A drone's right control flap has an upper skin, which is yours. Datum: the point on the chord plane over the control horn, 2.6 mm below the hinge line. The hinge line is swept back 7.2° going outboard.

- The flap's ends run fore and aft, 62 mm inboard and 301 mm outboard of the datum. The wing begins 1 mm beyond each.
- From hinge line to trailing edge it measures 42.6 mm at the inboard end and 32.3 mm at the outboard end.
- Its outer face continues the wing's: 4.0 mm high at the inboard front corner, 3.6 mm at the outboard one, 1.1 mm along the trailing edge, where it meets the lower skin.
- The wing's skin stops 0.6 mm ahead of the hinge line. A flexible tape 0.3 mm thick runs beneath both.
- Two 2.2 mm horn screws come through from above, 10.5 and 21.5 mm behind the hinge line.

It swings ±20° and carries up to 9 N of air load. Sun, 0 to 40 °C. 150 a year.

The skin is long, thin and gently curved, with 9 N spread over its whole area. Vacuum-formed ABS, 1 mm thick, gives that surface from a simple tool, and 150 a year doesn't justify more. The router trims the outline afterwards, and paint shields the ABS from sun.

The front edge is cut 0.6 mm behind the hinge line. With the wing's own 0.6 mm that leaves a 1.2 mm gap over the tape, in which the flap can bend. The ends are cut fore and aft to keep the 1 mm gaps beside the wing.

Toward the rear the skin comes down to the chord plane and ends about 1 mm thick, with a flat underside that can be glued to the lower skin. Both ends stay open.

Two 2.4 mm holes pass the horn screws. They lie on a line square to the hinge, so the horn pulls in the plane in which the flap turns.

The model, in CadQuery:

```python
"""Right elevon top.

x runs to the right wing, y forward and z up, from the drone's centre line, nose face and chord plane. A station is a distance aft of the nose face.
The brief's datum lies at (637, -420.8, 0).
"""

import math
import cadquery as cq

HALF_SPAN, JOINT_X = 1000, 255
APEX = 64.5  # station at which the two leading edges would meet
SWEEP_IN, SWEEP_OUT, SWEEP_X, SWEEP_BLEND = 16, 22.7, 480, 220
TAIL, TAIL_X, TAIL_ANGLE = 596, 152, 44
KINK_X = 323
TRAIL_SWEEP = 5.6
NOSE_R = 30
NOSE_BLEND = 1250
WING_SECTION = (0.14, 0.22, 0.185, 0.115, 0.05)
BODY_SECTION = (0.265, 0.245, 0.2, 0.19, 0.04)
BODY_X = 105  # from here the body's section fades into the wing's
WALL = 1
SEAM, TRAIL_SEAM = 0.09, 0.12  # half of that between the skins, at the leading and at the trailing edge
SWELL = 0.1  # what a formed and painted skin gains outside; screw heads and horns sit on it
EDGE = WALL + TRAIL_SEAM
TOOL_DRAFT, SKIRT = 5, (0.6, 1.8, 4, 7)  # the forming tool runs on past the chord plane
ELEVON_X = (575, 938)
HORN_X = 637
HORN_S = 420.8
HINGE_SWEEP = 7.2
HINGE_GAP = 0.6
HORN_SCREWS = (-10.5, -21.5)


def tan(degrees):
    return math.tan(math.radians(degrees))


def cos(degrees):
    return math.cos(math.radians(degrees))


def sin(degrees):
    return math.sin(math.radians(degrees))


def ramp(v, blend):
    """max(v, 0) with its corner rounded over +-blend."""
    return max(v, 0) if abs(v) >= blend else (v + blend) ** 2 / (4 * blend)


def fade(v, start, end):
    t = min(max((v - start) / (end - start), 0), 1)
    return t * t * (3 - 2 * t)


def crossing(inside, a, b):
    """The place between a (inside) and b (outside) where the test changes."""
    for _ in range(30):
        a, b = ((a + b) / 2, b) if inside((a + b) / 2) else (a, (a + b) / 2)
    return a


KINK_S = TAIL - tan(TAIL_ANGLE) * (KINK_X - TAIL_X)


def leading(x):
    """Station of the leading edge."""
    return APEX + tan(SWEEP_IN) * (2 * ramp(x, 40) - x) + (tan(SWEEP_OUT) - tan(SWEEP_IN)) * ramp(abs(x) - SWEEP_X, SWEEP_BLEND)


def trailing(x, station=TAIL):
    """Station of the trailing edge. Its corners soften toward the front, so that they leave no crease in the skin."""
    soft = 2 + 0.45 * max(TAIL - station, 0)
    corner = ramp(x - TAIL_X, soft) + ramp(-x - TAIL_X, soft)
    return TAIL - tan(TAIL_ANGLE) * corner + (tan(TAIL_ANGLE) + tan(TRAIL_SWEEP)) * ramp(abs(x) - KINK_X, 10 + 0.6 * ramp(KINK_S - 20 - station, 20))


def squared(x, station):
    """The square of the outer skin's height: the wing's section, blended into the nose cylinder."""
    front = leading(x)
    chord = trailing(x, station) - front
    t, body = (station - front) / chord, 1 - fade(abs(x), BODY_X, JOINT_X)
    shape = [w + (b - w) * body for w, b in zip(WING_SECTION, BODY_SECTION)]
    u = min(max(t, 0), 1)
    fullness = sum(a * math.comb(4, k) * u ** k * (1 - u) ** (4 - k) for k, a in enumerate(shape))
    wing = t * (chord * (1 - u) * fullness) ** 2
    nose = NOSE_R ** 2 - EDGE ** 2 - x * x - 0.1 * ramp(station - 105, 35) ** 2
    return EDGE ** 2 + nose + ramp(wing - nose, NOSE_BLEND * fade(station, 30, 72))


def gradient(x, station):
    return ((squared(x + 0.05, station) - squared(x - 0.05, station)) / 0.1, (squared(x, station + 0.05) - squared(x, station - 0.05)) / 0.1)


def height(x, station, inset=0):
    """Height of the skin over the chord plane, or of the face that lies inset under it."""
    q = squared(x, station)
    if inset:
        q = q - inset * math.hypot(2 * math.sqrt(q), *gradient(x, station)) + inset ** 2 if q > inset ** 2 else 0
    return math.sqrt(max(q, 0))


def spot(x, station, z=0):
    return cq.Vector(x, -station, z)


def skirt(p, q):
    """The points that lead on from p, down past the chord plane and away from q."""
    out = (p - q).normalized()
    return [(drop, p + out * (drop * tan(TOOL_DRAFT))) for drop in SKIRT]


def arch(start, end, inset, count):
    """One section of a half body between two points: the skin's curve, which runs on past the chord plane as a skirt."""
    places = [start + (end - start) * ((1 - math.cos(math.pi * k / count)) / 2) for k in range(count + 1)]
    points = [p + cq.Vector(0, 0, max(height(p.x, -p.y, inset), TRAIL_SEAM)) for p in places]
    front, back = ([p - cq.Vector(0, 0, drop + inset / 2) for drop, p in skirt(*ends)] for ends in ((start, end), (end, start)))
    points = [*front[::-1], *points, *back]
    curve = cq.Edge.makeSpline(points, parameters=list(range(len(points))))
    return cq.Wire.assembleEdges([curve, cq.Edge.makeLine(points[-1], points[0])])


def spaced(first, last, count, step):
    """So many places from first to last, whose distances follow step(place)."""
    fine, run = [first + (last - first) * k / 600 for k in range(601)], [0]
    for a, b in zip(fine, fine[1:]):
        run.append(run[-1] + 1 / step((a + b) / 2))
    places = []
    for k in range(count):
        r = run[-1] * k / (count - 1)
        i = next((i for i, total in enumerate(run) if total > r), 600)
        places.append(fine[i] - (fine[i] - fine[i - 1]) * (run[i] - r) / (run[i] - run[i - 1]))
    return places


def overrun(inset):
    """The trimming allowance behind the trailing edge."""
    return 3.5 if inset else 2


def panel_body(inset=0):
    """Upper half of the right panel, lofted from a little inside its root to a little past its tip."""
    sections = []
    for x in spaced(JOINT_X - 25, HALF_SPAN + 15, 44, lambda x: min(7 + 0.2 * max(x - KINK_X, 0), 30)):
        nose = leading(x) + (inset and crossing(lambda d: height(x, leading(x) + d, inset) > TRAIL_SEAM, 1.3 * inset, inset))
        tail = trailing(x) + overrun(inset) * math.hypot(1, trailing(x + 0.5) - trailing(x - 0.5))
        sections.append(arch(spot(x, nose), spot(x, tail), inset, 24))
    return cq.Workplane(obj=cq.Solid.makeLoft(sections))


def hinge_station(x, v):
    return HORN_S + (x - HORN_X) * tan(HINGE_SWEEP) - v / cos(HINGE_SWEEP)


def horn_screw_planes():
    """On the elevon's top; the screws lie in the linkage's plane."""
    # On the chord plane over the horn: x along the hinge to the right, y forward.
    hinge = cq.Plane(origin=(HORN_X, -HORN_S, 0), xDir=(cos(HINGE_SWEEP), -sin(HINGE_SWEEP), 0), normal=(0, 0, 1))
    way = hinge.xDir
    planes = []
    for v in HORN_SCREWS:
        p = hinge.toWorldCoords((0, v, 0))
        (across, along), z = gradient(p.x, -p.y), height(p.x, -p.y)
        normal = cq.Vector(-across, along, 2 * z).normalized()
        origin = spot(p.x, -p.y, z) + normal * SWELL
        planes.append(cq.Plane(origin=origin, xDir=way, normal=normal - way * normal.dot(way)))
    return planes


elevon_outline = [
    *((x, -hinge_station(x, -HINGE_GAP)) for x in ELEVON_X),
    *((x, -trailing(x)) for x in ELEVON_X[::-1]),
]
prism = cq.Workplane("XY", origin=(0, 0, SEAM)).polyline(elevon_outline).close().extrude(60)

result = panel_body().intersect(prism).cut(panel_body(WALL))
for plane in horn_screw_planes():
    result = result.cut(cq.Workplane(plane).workplane(offset=-12).circle(2.4 / 2).extrude(14))
```
